This lever pinches the rope in a fall arrester. Datum: its pivot, x and y as with the lever shut.

- It turns on a 7.85 mm bolt between plates 14.6 mm apart, with 0.6 mm of play.
- The anvil's crest is 23.5 mm from the pivot at -35.5 degrees, and its rope groove's floor 26.1 mm. Turned clockwise by about 60 degrees, the lever lets 13 mm rope through straight; shut without rope, it rests on the crest.
- The thumb opens it above the plates' edge, 18 mm over the pivot.
- A parking catch, pivoted at (-14.5, -20.5), pushes the pinching end onto the rope. Turned away, it comes within 11 mm of our pivot.
- A spring lies round the pivot at the rear: 0.8 mm wire, 13 mm mean diameter, 3.1 mm high. One leg leaves to the left for the frame; the other hooks in at (6.5, -9), 6.3 mm deep.

Static test: 16.5 kN from the rope, 25 mm above the pivot; 29 kN at the pinch; 40 kN on the bolt. Outdoors; 20,000 a year.

One section through the whole width suits a slice of extruded aluminium 7075-T6, faced to 14 mm. It is hard anodised, because rope and grit rub on it.

The tail ends 28 mm above the pivot, where thumb and rope can both push it. The toe has a radius of 4 mm and reaches 24.3 mm. That is 0.8 mm more than the crest allows, so without rope it stops there. A heel beside the toe takes the catch.

Between tail and toe the side is hollowed to a 40 mm radius, which gives the rope its room. This leaves 5.9 mm of wall beside the 8 mm bore, a weak place. The tail's neck is weaker still: 18 mm above the pivot it is 9 mm thick, and the rope pushes 7.4 mm higher. In the static test that gives 16,500 x 7.4 / (14 x 9² / 6) = 646 MPa, and 7075-T6 yields at about 500. Yielded right through, the neck carries 14 x 9² / 4 x 500 = 142 Nm against the 122 Nm asked, so the tail will stay bent but should hold, with little to spare. Both places are to be proved by pull tests.

The spring sits in a ring-shaped recess 3.5 mm deep, with a shallow window for its fixed leg. Inside the ring an 11 mm hub stays standing, so the bore bears over all 14 mm: 40,000 / (8 x 14) = 357 MPa.

The part in FreeCAD (millimetres):

```python
"""Lever."""

import math
import FreeCAD as App
import Part
from FreeCAD import Vector


def polar(radius, angle, about=(0, 0)):
    return about[0] + radius * math.cos(math.radians(angle)), about[1] + radius * math.sin(math.radians(angle))


EDGE_R = 1  # on plates, lever, anvil and catch
CORE_W = 14  # lever and anvil
AXLE_D = 8  # a larger one would weaken the front plate's lug
BOSS_R = 11  # stops the catch when it is turned away
KNEE = (-6.4, -3, 4)
TAIL = (0.4, 25.4, 2.9)
WAIST = (13.2, 23, -10)
THROAT = (46.1, 19.2, -40)  # lets the thickest rope pass; its wall beside the bore is the lever's lug
TOE_L, TOE_ANGLE, TOE_R = 20.3, -43.5, 4  # pinches the rope with 1.6 to 1.95 times the load
TOE = (*polar(TOE_L, TOE_ANGLE), TOE_R)
HEEL = (*polar(17.5, -49), 4.5)  # the catch bears here
TOE_BACK = (-2.7, -22.9, -12)  # clears the catch when it is turned away
HUB_D = 11  # stands in the spring's coil, and bears on the axle right up to the rear plate
RECESS_W, RECESS_DEEP, LEG_SLOT_FROM = 2.4, 3.5, 3
RECESS_D = HUB_D + 2 * RECESS_W
WINDOW_ANGLE, WINDOW_DEEP = 180, 1.5  # room for the spring's fixed leg
COIL_R = 6.5
LEVER_LEG = 9
HOOK_HOLE_D = 1.3
HOOK_HOLE_DEEP = 7.5  # from the lever's rear face
LEVER_HOOK = (COIL_R, -LEVER_LEG)


def belt(circles):
    """A closed line that runs anticlockwise round the circles, along their common tangents."""
    following = circles[1:] + circles[:1]
    normals = []
    for (x0, y0, r0), (x1, y1, r1) in zip(circles, following):
        normals.append(math.degrees(math.atan2(y1 - y0, x1 - x0) - math.acos((r0 - r1) / math.hypot(x1 - x0, y1 - y0))))
    edges = []
    for (x0, y0, r0), (x1, y1, r1), normal, onward in zip(circles, following, normals, normals[1:] + normals[:1]):
        # a negative radius makes a hollow, which turns clockwise
        turn = (onward - normal) % 360 if r1 > 0 else -((normal - onward) % 360)
        start = Vector(*polar(r0, normal, (x0, y0)))
        end, middle, leave = [Vector(*polar(r1, a, (x1, y1))) for a in (normal, normal + turn / 2, onward)]
        edges.append(Part.LineSegment(start, end).toShape())
        edges.append(Part.Arc(end, middle, leave).toShape())
    return Part.Wire(edges)


def lever_profile():
    return belt([TAIL, KNEE, (0, 0, BOSS_R), TOE_BACK, HEEL, TOE, THROAT, WAIST])


lever = Part.Face(lever_profile()).extrude(Vector(0, 0, CORE_W))
rims = [e for e in lever.Edges if e.BoundBox.ZLength < CORE_W / 2]
lever = lever.makeFillet(EDGE_R, rims)
lever = lever.cut(Part.makeCylinder(AXLE_D / 2, CORE_W + 2, Vector(0, 0, -1)))

hub = Part.makeCylinder(HUB_D / 2, RECESS_DEEP)

# recess for the coil and the leg that drives the lever
leg_slot = Part.Face(
    belt([(COIL_R, -LEG_SLOT_FROM, RECESS_W / 2), (COIL_R, -LEVER_LEG, RECESS_W / 2)])
).extrude(Vector(0, 0, RECESS_DEEP))
recess = Part.makeCylinder(RECESS_D / 2, RECESS_DEEP).fuse(leg_slot).cut(hub)

# window for the fixed leg
window = Part.makeBox(2 * BOSS_R, RECESS_D, WINDOW_DEEP, Vector(0, -RECESS_D / 2, 0))
window = window.rotated(Vector(0, 0, 0), Vector(0, 0, 1), WINDOW_ANGLE).cut(hub)

hook_hole = Part.makeCylinder(HOOK_HOLE_D / 2, HOOK_HOLE_DEEP, Vector(*LEVER_HOOK))

result = lever.cut(recess).cut(window).cut(hook_hole).removeSplitter()
Part.show(result)
```
